Service crews fill our containerized generator set with fuel, and drain its oil and coolant, through three ball valves low in the left wall. You design the recess that holds them.

It stands on the bottom rail, 172 mm above the ground, at one end of a wall bay 850 mm wide. Wall and lining together are 120 mm deep from the outer face, and the recess has to stay within that.

Each valve has a shank of 33.6 mm that passes through the back of the recess, and a shoulder of 42 mm that seats on it. With its plug the valve stands 80 mm off that seat. Its wing handle is 58 mm long, reaches 44 mm above the valve's axis and turns through 90 degrees by hand. Nothing may stand out of the side in transport.

The valves take the tug of hoses; rain and spilt fuel get in. 120 a year.

Depth comes first: a valve with its plug stands 80 mm off its seat and must stay inside the wall. The pocket is 100 mm deep in 3 mm sheet, so the seat lies 97 mm in and the plug ends 17 mm behind the outer face.

One blank of S235 is cut by laser and folded into a tray with four flanges. The back and sides are then one piece, and only the relieved corners are open. If the flanges stopped level with their bends, each corner would be a slot 6 mm wide over the whole depth, and rain and spilt fuel would run through the lower two into the wall and its lining, where fuel can catch fire. So every flange runs on by 3.5 mm at both ends, beyond its bend, which leaves a gap of 1 mm; all four corners are then welded tight, together with their relief holes at the back. At 120 a year a drawing tool would not pay.

The tray is 380 mm wide and 173 mm high. Three 34 mm holes pass the shanks and stop the shoulders. They lie 110 mm apart, which leaves 52 mm for fingers between the handles, and 48 mm between the outer handles and the sides. The holes' centres are 88 mm above the rail, so the handles stay 38 mm below the top flange.

CAD program (build123d, mm):

```python
"""Service pocket. z counts from the ground; y = 0 is the rear face of the recess's back, and +y points out of the wall, whose outer face lies at y = 100."""

import itertools
import math
from build123d import *

def row(first, step, count):
    return [first + step * k for k in range(count)]


def about(middle, step, count=2):
    return row(middle - step * (count - 1) / 2, step, count)


def grid(us, vs):
    return list(itertools.product(us, vs))


def span(bay):
    return bay[1] - bay[0]


FLOOR = 172
POST_Y = 310
DOOR_BAY = 1075
CONTROL_BAY, RIGHT_DOOR_BAY, LEFT_DOOR_BAY = ((y, y + DOOR_BAY) for y in (POST_Y, 2900, 2810))
BROAD_PILLAR, SLIM_PILLAR = 140, 60
LEFT_LOUVRE_BAY = (POST_Y, 1760)
POCKET_PANEL_BAY = (LEFT_LOUVRE_BAY[1] + BROAD_PILLAR, LEFT_DOOR_BAY[0] - SLIM_PILLAR)
POCKET_BAY, POCKET_TOP, POCKET_DEEP = (2370, POCKET_PANEL_BAY[1]), 345, 100
COUPLING_X, COUPLING_Z = about(0, 110, 3), 260  # oil drain, fuel filler and coolant drain, from -x to +x
BEND = 1.25  # inside radius of a fold, in sheet thicknesses
CORNER_GAP = 0.75  # between two flanges, each way: 1 mm across the corner
CUT = Mode.SUBTRACT


def outline(*points):
    """A face through corners (u, v) or (u, v, radius)."""
    corners = [Vector(p[0], p[1]) for p in points]
    ends, edges = [], []
    for k, (point, here) in enumerate(zip(points, corners)):
        radius = point[2] if len(point) > 2 else 0
        if not radius:
            ends.append((here, here, None))
            continue
        back, on = (corners[k - 1] - here).normalized(), (corners[(k + 1) % len(corners)] - here).normalized()
        half = math.acos(back.dot(on)) / 2
        start, end = (here + way * (radius / math.tan(half)) for way in (back, on))
        crown = here + (back + on).normalized() * (radius / math.sin(half) - radius)
        ends.append((start, end, Edge.make_three_point_arc(start, crown, end)))
    for (_, end, arc), (start, _, _) in zip(ends, ends[1:] + ends[:1]):
        edges += [arc] if arc else []
        edges += [Edge.make_line(end, start)] if (start - end).length > 1e-6 else []
    return Face(Wire(edges))


def rect(u0, u1, v0, v1):
    return outline((u0, v0), (u1, v0), (u1, v1), (u0, v1))


def disc(d, u=0, v=0):
    return Face(Wire.make_circle(d / 2, Plane((u, v, 0))))


def folded(points, t):
    """The section of a sheet that lies to the left of the line through points; a third number is a bend's inside radius."""
    line = [Vector(p[0], p[1]) for p in points]
    ways = [(b - a).normalized() for a, b in zip(line, line[1:])]
    near, far = [], []
    for point, here, a, b in zip(points, line, ways[:1] + ways, ways + ways[-1:]):
        across = here + Vector(-a.Y - b.Y, a.X + b.X) * (t / (1 + a.dot(b)))
        turn, inside = a.cross(b).Z, point[2] if len(point) > 2 else BEND * t
        bent = abs(turn) > 1e-6
        near.append((here.X, here.Y, bent * (inside + t * (turn > 0))))
        far.append((across.X, across.Y, bent * (inside + t * (turn < 0))))
    return outline(*near, *far[::-1])


def channel(u0, u1, v0, v1, t):
    """A folded channel with its back on v0 and its two legs reaching to v1."""
    return folded([(u0, v1), (u0, v0), (u1, v0), (u1, v1)][::1 if v1 > v0 else -1], t)


VIEWS = {"X": (Plane.YZ, Vector(1, 0, 0)), "Y": (Plane.XZ, Vector(0, 1, 0)), "Z": (Plane.XY, Vector(0, 0, 1))}


def pads(axis, starts, length, sketch, mode=Mode.ADD):
    """Extrudes one sketch or several along an axis, from each of the starts. A sketch is in (y, z) for X, (x, z) for Y and (x, y) for Z."""
    plane, way = VIEWS[axis]
    faces = [Pos(way * start) * (plane * face) for start in starts for face in (sketch if isinstance(sketch, list) else [sketch])]
    extrude(faces, amount=abs(length), dir=way * math.copysign(1, length), mode=mode)


def pad(axis, start, end, sketch, mode=Mode.ADD):
    pads(axis, [start], end - start, sketch, mode)


def drill(axis, start, end, d, places):
    pad(axis, start, end, [disc(d, u, v) for u, v in places], CUT)


def tray(wide, z0, z1, deep, t):
    """A sheet on y = 0 with four flanges folded toward +y and relieved corners."""
    relief = (BEND + 1) * t + 0.5
    pad("Z", z0 + relief, z1 - relief, channel(-wide / 2, wide / 2, 0, deep, t))
    pad("X", relief - wide / 2, wide / 2 - relief, folded([(deep, z1), (0, z1), (0, z0), (deep, z0)], t))


def lengthen_flanges(wide, z0, z1, deep, t):
    """Beyond their bends, a tray's flanges run on until they nearly meet."""
    relief, end, half = (BEND + 1) * t + 0.5, t + CORNER_GAP, wide / 2
    level = [rect(end - half, half - end, *ends) for ends in ((z0, z0 + t), (z1 - t, z1))]
    upright = [rect(*ends, z0 + end, z1 - end) for ends in ((-half, t - half), (half - t, half))]
    pad("Y", relief, deep, level + upright)


with BuildPart() as pocket:
    tray(span(POCKET_BAY), FLOOR, POCKET_TOP, POCKET_DEEP, 3)
    lengthen_flanges(span(POCKET_BAY), FLOOR, POCKET_TOP, POCKET_DEEP, 3)  # the corners are welded tight, with their relief holes
    drill("Y", 0, 3, 34, grid(COUPLING_X, [COUPLING_Z]))

result = pocket.part
```
